A pair of these holds the foot of a boom's lift cylinder. Datum: slewing axis and turntable top.

- Pin: 50, at 340 forward and 140 up.
- Cylinder eye: 71 wide over its spacers. The lugs stand 73 apart, evenly about the slewing axis.
- Welding faces: the turntable, and a wall whose front face is at 170 forward, 460 high.
- The cylinder's barrel, 127 across, starts 80 from the pin and swings from 5° below level to 96°.
- Keep 20 from the M20 threads in the turntable: 30, evenly spaced on a circle of 438 radius, one of them straight forward.
- The pin's keeper takes two M10 bolts, 50 apart, 32 from the pin's centre, at 150° from forward.
- Load on the pair: 228 kN pushing, 160 kN pulling.
- 80 a year, outdoors.

Each lug takes half: 114 kN pushing, 80 kN pulling. In 20 mm S355 the push gives 114,000 / (50 × 19) = 120 MPa of bearing in the hole, allowing for its lead-in chamfer. Round the pin the lug has R52, so the pull has 2 × 27 × 20 mm² beside the hole: 74 MPa.

The plate is welded along both the turntable and the wall, so neither seam is bent alone. It runs out to 420 forward and 235 up. The top edge slopes down from the wall to the pin, which lets the barrel stand upright without touching. The inner bottom corner is sniped by 12, clear of the weld between wall and turntable.

The outline is laser-cut. The pin holes are bored in line after welding, because heat moves the pair. Both lugs carry the keeper's M10 threads, so one piece serves either side.

The part in build123d (millimetres):

```python
"""Column lug. X runs forward from the slewing axis, and Y up from 540 below the turntable's top; Z is the plate's thickness."""

import math
from collections import namedtuple
from build123d import *

LIFT_BASE = Vector(340, 680)  # on the column
LEAD = 1  # lead-in chamfer
ANCHOR_PLATE_T = 20
STOOL_H = 140
PEDESTAL_H = 156
FLANGE_T = 28
SEAT_T = 32
STOOL_TOP = ANCHOR_PLATE_T + STOOL_H
PEDESTAL_FOOT = STOOL_TOP + SEAT_T + FLANGE_T
RING_FOOT = PEDESTAL_FOOT + PEDESTAL_H + SEAT_T
RING_H = 90
RING_STEP = 10
TABLE_TOP = RING_FOOT + RING_STEP + RING_H + SEAT_T
CHEEK_T = 20
RIB_AT = 150
LUG_T = 20
LUG_R = 52
COLUMN_LUG_REACH = Vector(80, 95)
TOE = 12
Size = namedtuple("Size", "pin seat bush shim")  # pin, bush seat, bush length, shim's outside
SMALL = Size(50, 62, 44, 85)
KEEPER_W = 30
KEEPER_PITCH = 50
KEEPER_BITE = 8


def polar(length, angle):
    return Vector(length * math.cos(math.radians(angle)), length * math.sin(math.radians(angle)))


def bearing(way):
    return math.degrees(math.atan2(way.Y, way.X))


def frame(at, angle=0, z=0):
    return Location((at.X, at.Y, z), (0, 0, angle))


def belt(*wheels):
    """A sketch wrapped counter-clockwise round (centre, radius); a negative radius is a hollow, 0 a sharp corner."""
    runs = []
    for (a, ra), (b, rb) in zip(wheels, wheels[1:] + wheels[:1]):
        out = bearing(b - a) - math.degrees(math.acos((ra - rb) / (b - a).length))
        runs.append((a + polar(ra, out), b + polar(rb, out), out))
    with BuildSketch() as sketch:
        with BuildLine():
            for (centre, radius), (_, arrive, before), (leave, end, after) in zip(wheels, runs[-1:] + runs, runs):
                if radius:
                    wrap = (after - before) % 360 if radius > 0 else -((before - after) % 360)
                    ThreePointArc(arrive, centre + polar(radius, before + wrap / 2), leave)
                Line(leave, end)
        make_face()
    return sketch.sketch


def keeper_holes(size):
    return [(size.pin / 2 - KEEPER_BITE + KEEPER_W / 2, side * KEEPER_PITCH / 2) for side in (1, -1)]


def pin_eye(at, size, keeper=None):
    """A line-bored pin hole with its lead-in and, in the direction 'keeper', two M10 holes, in the open builder."""
    with Locations(Plane(origin=at, z_dir=(0, 0, -1))):
        CounterSinkHole(size.pin / 2, size.pin / 2 + LEAD, counter_sink_angle=90)
    if keeper is not None:
        with Locations(frame(at, keeper)), Locations(*keeper_holes(size)):
            Hole(10 / 2)


LIFT_BASE_KEEPER = 150  # across the cylinder, so that the pin's grease hole lies where it bends least

wall, (toe, crest, _) = RIB_AT + CHEEK_T, COLUMN_LUG_REACH + LIFT_BASE
corners = (Vector(toe, TABLE_TOP), Vector(toe, TABLE_TOP + TOE)), (Vector(wall + TOE, crest), Vector(wall, crest), Vector(wall, TABLE_TOP + TOE), Vector(wall + TOE, TABLE_TOP))
with BuildPart() as lug:
    extrude(belt(*[(c, 0) for c in corners[0]], (LIFT_BASE, LUG_R), *[(c, 0) for c in corners[1]]), LUG_T)
    pin_eye(LIFT_BASE, SMALL, LIFT_BASE_KEEPER)

result = lug.part
```
